Each large joint of a small humanoid is driven on one side and turns on a ball bearing on the other. This part carries that bearing and tells the angle sensor where the fixed side stands. Distances are from the outer face of the fixed bracket's cheek, outward.

- The cheek is 3 mm thick, with a 5.4 mm hole on the axis and an M4 nut clinched behind it.
- Bearing 686 (6 × 13 × 5 mm) lies between 6.5 and 11.5 mm. It must be free to shift slightly, so that the joint's width is not over-constrained.
- The housing's inner lip leaves an opening of 11.4 mm.
- The sensor's rotor, with a 4 mm D bore whose sprung flat bears without play on a shaft's flat 1.5 mm from the axis, lies between 12.5 and 15.3 mm.
- Radial load at the bearing: 100 N.
- It is fitted with a spanner once the turning bracket is in place; bearing and sensor then slide on from outside.
- 140 a year.

A spanner has to turn it and the bearing's bore limits it to 6 mm, so I start from 8 mm hexagon bar in stainless 303, which machines freely and needs no plating on the fits. The hexagon's corners measure 9.2 mm and pass the 11.4 mm lip.

From the cheek inward come a 5.38 mm pilot, 1.2 mm long, which centres the part, then a relief and the M4 thread. Outward, the hexagon ends at 6.2 mm, 0.3 mm short of the bearing. The journal is 5.99 mm, so the inner ring slides. The tail is 3.98 mm with a milled flat, and ends level with the rotor.

The load acts 9 mm from the cheek: 900 N mm. The hexagon's face reaches 4 mm from the axis, so about 225 N of screw tension keeps it seated, little for an M4. Where the journal begins, the bending stress is only 100 × 2.8/21 = 13 MPa.

The part in FreeCAD (millimetres):

```python
"""Idler stub. A hexagon pillar: pilot and M4 in the cradle's cheek, then the bearing's journal and a D tail for the potentiometer's rotor.
The cradle is the fixed bracket, the yoke the turning one. z = 0 is the outer face of the cradle's cheek and +z points inward, so distances outward are negative here."""

import math

import FreeCAD as App
import Part
from FreeCAD import Vector

CLINCH_HOLE = {3: 4.2, 4: 5.4}
LEAD_IN = 0.4
PRESS = 0.01  # the journal is smaller than the bearing's bore by PRESS (g6), pilot and tail smaller than their holes by twice as much
CRADLE_W = 70
YOKE_W = 89
IDLER_BORE = 6
IDLER_W = 5
IDLER_FLOAT = 0.3
HOUSING_FLANGE = 2
STUB_AF, STUB_PILOT_L, STUB_RELIEF, STUB_NECK_D, STUB_THREAD_L, STUB_TAIL_L = 8, 1.2, 1.2, 3, 3.6, 3.8
POT_SHAFT_D = 4
POT_FLAT = 1.5


def half_section(points):
    """The section of a turned piece, from its (radius, z) corners."""
    corners = [Vector(r, 0, z) for r, z in points]
    return Part.Face(Part.makePolygon(corners + corners[:1]))


STUB_JOURNAL_END = CRADLE_W / 2 - YOKE_W / 2 - HOUSING_FLANGE  # z = 0 bears on the cradle's cheek
STUB_HEX_END, STUB_END = STUB_JOURNAL_END + IDLER_W + IDLER_FLOAT, STUB_JOURNAL_END - STUB_TAIL_L
STUB_TIP = STUB_PILOT_L + STUB_RELIEF + STUB_THREAD_L


def stub_screw_end():
    pilot, neck = (CLINCH_HOLE[4] - 2 * PRESS) / 2, STUB_PILOT_L + STUB_RELIEF
    return [(2 - LEAD_IN, STUB_TIP), (2, STUB_TIP - LEAD_IN), (2, neck), (STUB_NECK_D / 2, neck), (STUB_NECK_D / 2, STUB_PILOT_L), (pilot - LEAD_IN / 2, STUB_PILOT_L),
            (pilot, STUB_PILOT_L - LEAD_IN / 2), (pilot, 0)]


def stub_journal_end():
    tail, journal = (POT_SHAFT_D - 2 * PRESS) / 2, (IDLER_BORE - PRESS) / 2
    return [(tail - LEAD_IN, STUB_END), (tail, STUB_END + LEAD_IN), (tail, STUB_JOURNAL_END), (journal - LEAD_IN, STUB_JOURNAL_END), (journal, STUB_JOURNAL_END + LEAD_IN), (journal, STUB_HEX_END)]


section = half_section([(0, STUB_TIP), *stub_screw_end(), *stub_journal_end()[::-1], (0, STUB_END)])
turned = section.revolve(Vector(0, 0, 0), Vector(0, 0, 1), 360)

corner_r = STUB_AF / 2 / math.cos(math.pi / 6)
corners = [Vector(corner_r * math.cos(i * math.pi / 3), corner_r * math.sin(i * math.pi / 3), STUB_HEX_END) for i in range(6)]
hexagon = Part.Face(Part.makePolygon(corners + corners[:1])).extrude(Vector(0, 0, -STUB_HEX_END))

part = turned.fuse(hexagon).removeSplitter()
part = part.cut(Part.makeBox(POT_SHAFT_D, 1, STUB_TAIL_L, Vector(-POT_SHAFT_D / 2, POT_FLAT, STUB_END)))

result = part
Part.show(result)
```
